- Covers the brake plug and earth screw on top of a motor housing.
- Datum: rear face of the lead outlet in front y = -0.3, y rearward; x = 0 on the centre line; z = 0 on the housing.
- Housing: flat, 52 mm wide, free back to y = 37.7; M2 threads at x = ±9, y = 15.7, right through the wall; thread locker on the screws shuts them.
- Beneath: plug at (6, 7.7) with its cores bending over; earth screw at (-2, 23.2), head up to z = 3.2.
- Rubber gasket: 1 mm thick with a 0.3 mm bead, to be pressed to z = 1.
- Rubber bush from the outlet in front: 2.25 mm of it enters here. It needs an opening 6 mm wide, with a round top centred at z = 6.8 and open down to the gasket, and must not slide further in.
- Top at most 25 mm above the housing.
- IP67, about 100 °C, knocks in transit; must not feed a flame.
- 20,000 a year; moulds have no side slides.

The cover has to press a gasket evenly, hold half a bush and leave a straight-pull mould. Glass-filled PBT of V0 grade stands the heat and does not feed a flame.

It is a box 24 x 29.7 mm and 12.5 mm high, with 1.8 mm walls and 2.5° of draft; the roof slopes down at the rear. The rim ends 1 mm above the housing. Two 4.6 mm feet reach the metal there, so the screws set the gasket's squeeze and cannot crush it.

The screws sit in bays that are open to the sides and the top. Their heads rest 9.3 mm up, and the mould still draws straight.

The bush's opening runs down to the rim, so the core forms it without a slide. It widens by 0.25 mm a side toward the bottom, which helps the cover down over the rubber. A 1.2 mm rib hangs from the roof behind it and stops the bush; the opening cuts 0.3 mm into it, so 0.9 mm stands behind the rubber.

The model, in CadQuery:

```python
"""Brake cover.

The origin is on the housing at the middle of the cover's length: y = 0 here is y = 14.85 from the brief's datum.
Names with _AT are distances behind the motor's mounting face, where the brief's y = 0 lies at 94.3.
"""

import math
import cadquery as cq

CLEAR = {2: 2.4, 2.5: 2.9, 3: 3.4, 4: 4.5}  # clearance holes
OUTLET_W, OUTLET_H, OUTLET_R, OUTLET_EDGE, OUTLET_DRAFT = 24, 12.5, 1.5, 0.7, 2.5
OUTLET_WALL, GASKET_SET, FOOT_W = 1.8, 1, 4.6
OUTLET_SCREW_X, OUTLET_SEAT, OUTLET_NOTCH, OUTLET_BOSS = 9, 9.3, 6.8, 9
COVER_AT, COVER_L, COVER_SCREW_AT, COVER_SLOPE = 94.3, 29.7, 110, (10, 7.5)
RIB_T = 1.2
LINK_H, LINK_ARCH, LINK_BORE, LINK_REACH = 6.8, 6, 3.2, 2.25  # a bush leads the earth and brake cores from the outlet into the brake cover

COVER_SCREWS = [(side * OUTLET_SCREW_X, COVER_SCREW_AT - COVER_AT - COVER_L / 2) for side in (-1, 1)]


def rounded_rect(width, length, radius):
    return cq.Sketch().rect(width, length).vertices().fillet(radius)


def screw_bays(width, depth, taper):
    """Round each screw a bay that is open to the side"""
    return (
        cq.Workplane("XY", origin=(0, 0, OUTLET_H))
        .pushPoints([(x + math.copysign(width, x), y) for x, y in COVER_SCREWS])
        .slot2D(3 * width, width)
        .extrude(-depth, taper=taper)
    )


run, fall = COVER_SLOPE
slope = cq.Workplane(cq.Plane((0, COVER_L / 2 - run, OUTLET_H), (1, 0, 0), (0, fall, run)))

# An open box about its middle. Its rim presses the gasket; its feet stop on the metal.
room = (
    cq.Workplane("XY", origin=(0, 0, GASKET_SET))
    .placeSketch(rounded_rect(OUTLET_W - 2 * OUTLET_WALL, COVER_L - 2 * OUTLET_WALL, 0.8))
    .extrude(OUTLET_H - OUTLET_WALL - GASKET_SET, taper=OUTLET_DRAFT)
    .cut(screw_bays(OUTLET_BOSS, OUTLET_H, 1))
    .cut(slope.workplane(offset=-OUTLET_WALL).rect(60, 60).extrude(20))
    .faces(">Z").edges().fillet(0.3)
)
shell = (
    cq.Workplane("XY", origin=(0, 0, GASKET_SET))
    .placeSketch(rounded_rect(OUTLET_W, COVER_L, OUTLET_R))
    .extrude(OUTLET_H - GASKET_SET, taper=OUTLET_DRAFT)
    .faces(">Z").edges().fillet(OUTLET_EDGE)
    .cut(slope.rect(60, 60).extrude(20))
    .cut(screw_bays(OUTLET_NOTCH, OUTLET_H - OUTLET_SEAT, 3))
    .cut(room)
)
feet = cq.Workplane("XY").pushPoints(COVER_SCREWS).circle(FOOT_W / 2).extrude(GASKET_SET)
holes = cq.Workplane("XY").pushPoints(COVER_SCREWS).circle((CLEAR[2] + 0.2) / 2).extrude(OUTLET_SEAT, taper=1)
shell = shell.union(feet).cut(holes)

# A rib under the outlet's roof, of that size at its foot
rib_foot = LINK_H + LINK_BORE / 2 + 0.3
rib = (
    cq.Workplane("XY", origin=(0, -(COVER_L / 2 - LINK_REACH - 0.3), rib_foot))
    .placeSketch(rounded_rect(LINK_ARCH + 1.6, RIB_T, 0.3))
    .extrude(OUTLET_H - OUTLET_WALL / 2 - rib_foot, taper=-0.6)
)

# The opening for the link bush in an end wall; it widens toward the gasket.
opening = (
    cq.Workplane("XZ", origin=(0, -COVER_L / 2, 0))
    .moveTo(-LINK_ARCH / 2, LINK_H)
    .threePointArc((0, LINK_H + LINK_ARCH / 2), (LINK_ARCH / 2, LINK_H))
    .lineTo(LINK_ARCH / 2 + 0.25, GASKET_SET)
    .lineTo(-LINK_ARCH / 2 - 0.25, GASKET_SET)
    .close()
    .extrude(-LINK_REACH)
)

result = shell.union(rib).cut(opening)
```
